- Supports the overhanging end of a shelf on which an operator rests blocks of sealing compound.
- Datum: the front edge of the kettle's lid, top face.
- The shelf is 4 mm sheet, its underside 76 mm above the lid. It runs 220 mm past the lid's edge, where its flat is about 151 mm wide.
- The shelf has a hand hole from 48 to 72 mm behind the datum, 35 to 115 mm from its inner edge; it must stay free.
- Load: 500 N down, anywhere, also at the outer end.
- Outdoors, warm lid, dropped blocks.
- Two a year.

Without a rib, 500 N at the shelf's end bends the bare sheet at the lid's edge with 110 N m. On 151 × 4 mm that is about 270 MPa, so it would stay bent.

A rib standing on edge cures this with little metal. It is laser-cut from 4 mm S235 and welded under the shelf and onto the lid. It stands 20 to 24 mm from the shelf's inner edge, which leaves 11 mm between it and the hand hole. At the lid's edge it is 76 mm deep and sees 29 MPa. Towards the end it tapers to 12 mm, as the moment falls. Even there, taken without the shelf's help, the stress stays near 100 MPa. A load at the shelf's corner also twists rib and sheet, which is to be tested with the full 500 N.

The foot stands on the lid for 140 mm, which spreads the pull of the weld. The top edge is 340 mm long and stops 20 mm short of the shelf's end, so clothes that brush past do not meet its corner. Fingers that grip the shelf's end from below still reach it, so the rib's free edges must be filed round before it is welded. The slanting lower edge also leaves room under the overhang.

The part in CadQuery (millimetres):

```python
"""Table rib, drawn lying flat: x points forward, y up, and the thickness runs along z.

The brief's datum, the front edge of the lid's top face, is at x = 940, y = 0.
"""

import cadquery as cq

WALL_T = 4
LID_Z = 1135
LID_X = (92, 940)
TABLE_Z = 1215
TABLE_RIB_X = (800, 1140)

top = TABLE_Z - WALL_T - LID_Z
rib = (
    cq.Workplane("XY")
    .polyline(
        [
            (TABLE_RIB_X[0], 0),
            (LID_X[1], 0),
            (TABLE_RIB_X[1], top - 12),
            (TABLE_RIB_X[1], top),
            (TABLE_RIB_X[0], top),
        ]
    )
    .close()
    .extrude(WALL_T)
)

result = rib
```
